- A user pushes a roof window's lid up, and pulls it down, by this bar. Set in two hooks, it also props the lid part open.
- Datum: middle of its pivot axis; x along the axis. Stowed, the bar lies toward -y under the lid, z up.
- Pivots: 6 mm pins at x ±302, in forks with a 12.8 mm gap. Clips with a 12 mm bore hold it at x ±302, y -47.
- Hooks: 12.4 mm bore, 30 mm wide, centred on x ±177; they take the bar 233 mm from the pivot axis.
- Swinging down, it must pass an edge at y -229, z -78.
- 100 N anywhere on it, also against its end stop, which bears on each leg close to the pivot.
- Touched by hand; damp, -20 to 70 °C.
- 20,000 a year.

The clips and hooks call for a round 12 mm bar, and the lid should stay light. I use aluminium tube, 6061-T6, 12 x 2 mm. With the hand at one end, one leg can carry nearly all of the 100 N, about 216 mm from the end stop: 21.6 Nm / 136 mm³ = 159 MPa, below the yield of about 240 MPa.

It is one U, bent soft on a single 32 mm radius so that one bending die does it all, then aged to T6, drilled and powder coated. The 6.3 mm pin holes lie beyond the stop, where little bending reaches them.

The far part lies 233 mm from the pivots. Its outside then swings at 239 mm and clears the edge, at 242 mm, by 3 mm. Straights of 70 mm at x ±149 to ±219 leave room for the hooks. The legs crank inward from x ±302 to ±249, and the middle of the grip steps 45 mm back toward the pivots.

CAD program (CadQuery, mm):

```python
"""Push bar."""

from math import tan
import cadquery as cq

PIN_HOLE = 6.3
BAR_D = 12
BAR_WALL = 2
BAR_BEND = 32
BAR_TAIL = 7
BAR_X, BAR_Y, BAR_Z = 302, 34, 98
BAR_CORNERS = [(BAR_X, -36, BAR_Z), (256, -80, 96), (249, -196, 62), (140, -196, 62), (58, -151, 76)]


def bar_points():
    """The bar's centre line, about its pivot."""
    half = [cq.Vector(x, y - BAR_Y, z - BAR_Z) for x, y, z in [(BAR_X, BAR_Y + BAR_TAIL, BAR_Z), *BAR_CORNERS]]
    return half + [cq.Vector(-p.x, p.y, p.z) for p in half[::-1]]


points = bar_points()
edges = []
last = points[0]
for a, b, c in zip(points, points[1:], points[2:]):
    u, v = (b - a).normalized(), (c - b).normalized()
    cut = BAR_BEND * tan(u.getAngle(v) / 2)
    start, end = b - u * cut, b + v * cut
    edges.append(cq.Edge.makeLine(last, start))
    edges.append(cq.Edge.makeTangentArc(start, u, end))
    last = end
edges.append(cq.Edge.makeLine(last, points[-1]))
path = cq.Wire.assembleEdges(edges)

pin_hole = cq.Workplane("YZ").circle(PIN_HOLE / 2).extrude(BAR_X + BAR_D, both=True)

result = (
    cq.Workplane("XZ", origin=points[0].toTuple())
    .circle(BAR_D / 2)
    .circle(BAR_D / 2 - BAR_WALL)
    .sweep(path, transition="transformed")
    .cut(pin_hole)
)
```
